A robot's wrist bends by 45 degrees and tilts by 30 each way, and this small cover closes the gap that opens there, so that no finger or sleeve gets caught; each robot has two of this hand, 800 a year. From the wrist's centre, it is bonded to a flat face of the hand's fork, 7 mm ahead, and moves round a fixed cap that is part of a ball of 18 mm radius about that centre. An actuator's ball stud, with a collar 8 mm across, stands on the same face 20 mm to one side and 6 mm down, and the palm's cover begins 24 mm down. The stud's ball is 12 mm out from that face and carries the actuator's rod end, 6 mm thick, which leans over the cup as the hand bends. The forearm's cuff ends 13 mm above the wrist's centre.

Both motions turn about the wrist's centre, so only a sphere keeps its gap at every angle. The inside has a radius of 18.5 mm, 0.5 mm clear of the fixed cap. With a wall of 2.1 mm the outside comes to 20.6 mm, and the lowest edge stays over 4 mm above the palm's cover.

The part holds only about 1.5 cm³ of plastic and carries no load, so I print it in PA12 powder and paint it. A mould would pay back slowly on so small a piece, and the opposite hand would need another.

The flat rim lies on the fork's face and is the bonding surface. The upper edge runs close to the wrist's axis, from 0.3 mm below it to 2.2 mm above. On the actuator's side it slopes and steps down, and stays about 1 mm clear of the stud's collar and, at full bend, about 1.6 mm clear of the rod end. That step is why the cup has a left and a right form. When the fully bent hand also tilts so that the rod end leans inward, over 1 mm is left. With the slope 1 mm higher it would be only about 0.2 mm, which print and paint can use up.

The cup alone doesn't keep every finger out. Beside the cap, 13 mm stay open between its upper edge and the forearm's cuff, enough for a fingertip, and at full bend the edge's outer end rises by about 14 mm and closes on it. A higher edge wouldn't cure it, as the opposite bend lowers that end by as much and opens the gap again. I therefore ask the cuff's designer for a ribbed rubber gaiter from the cuff to the palm's cover, 37 mm high with the hand straight and too stiff for a finger to push in. It must bulge round the fork's arm and the rod end, which swing out to about 34 mm from the wrist's centre, and at full bend fold to about 17 mm on one side and stretch to as much as 60 mm on the other. The cup reaches only 20.6 mm and fits inside it as it is. Until the gaiter is on, the wrist must not be driven near people.

The model, in FreeCAD:

```python
"""Wrist cup left. The lower part of the wrist's ball, on the front of the left hand's fork and, turned round, on the back of the right one's; it slides over the fixed cap.
Origin at the wrist's centre; -y points ahead and z up."""

import math
import FreeCAD as App
import Part
from FreeCAD import Vector

WRIST_BALL = 18


def outline(points, y):
    """A face square to y, through corners (x, z) or rounded corners (x, z, radius)."""
    ring = [Vector(p[0], y, p[1]) for p in points]
    ends = []
    for k, at in enumerate(ring):
        if len(points[k]) == 2:
            ends.append((at,))
            continue
        r = points[k][2]
        a, b = (ring[k - 1] - at).normalize(), (ring[(k + 1) % len(ring)] - at).normalize()
        half = math.acos(a.dot(b)) / 2
        inward = (a + b).normalize()
        ends.append((at + a * (r / math.tan(half)), at + inward * (r / math.sin(half) - r), at + b * (r / math.tan(half))))
    edges = []
    for this, following in zip(ends, ends[1:] + ends[:1]):
        if len(this) == 3:
            edges.append(Part.Arc(*this).toShape())
        edges.append(Part.LineSegment(this[-1], following[0]).toShape())
    return Part.Face(Part.Wire(edges))


cup = Part.makeSphere(WRIST_BALL + 2.6).cut(Part.makeSphere(WRIST_BALL + 0.5))
profile = outline([(-25, -1), (2.5, 2.3, 4), (14.7, -5.9, 3), (15.5, -10, 3), (20, -14), (20, -25), (-25, -25)], -25)  # the rod end leans over the slope
cup = cup.common(profile.extrude(Vector(0, 18, 0)))

result = cup
Part.show(result)
```
